Splash walls of 4 mm sheet stand round the table of our rotary grinder. They are 1,855 mm high and up to 3.25 m long, and bare sheet of that size drums and bulges. Design an upright stiffener for their inner face. They will be set about 380 mm apart, 18 to a machine and 54 a year.

Heights count from the underside of the panel's foot. The foot is folded inward, and its bend ends at 10 mm. At the top the sheet is folded into a cap with a lip, whose lower edge is at 1,810 mm. The sheet is flat in between, and the stiffener should stay within that stretch.

Take 500 N from somebody leaning on the wall at half its height, all on one stiffener. Coolant and grit run down the inside through two shifts a day.

Flat bar set on edge is a cheap stiffener for this wall: it is sawn to length, welded to the sheet and painted with it. I use S235, 45 by 10 mm.

Standing 45 mm off the sheet, the bar has I = 10 × 45³/12 = 75,900 mm⁴. Laid flat, the same bar would have 3,750, a twentieth. Taken as a beam between foot and cap, without any help from the sheet, it bends by 500 × 1,780³ / (48 × 210,000 × 75,900) = 3.7 mm under the leaning load. The stress is 222,500 Nmm / 3,375 mm³ = 66 MPa.

The length of 1,780 mm uses nearly all of the flat height. The bar starts 12 mm up, just clear of the foot's bend, and ends 18 mm below the lip's edge. A plain upright bar also has no pocket where grit could settle, and no ledge but its narrow top end.

The model, in CadQuery:

```python
"""Wall rib. Z counts from its lower end, 12 mm above the underside of the panel's foot."""

import cadquery as cq

RIB_W = 45
RIB_T = 10
RIB_L = 1780

width = RIB_T
depth = RIB_W
height = RIB_L

result = cq.Workplane("XY").box(width, depth, height, centered=(True, False, False))
```
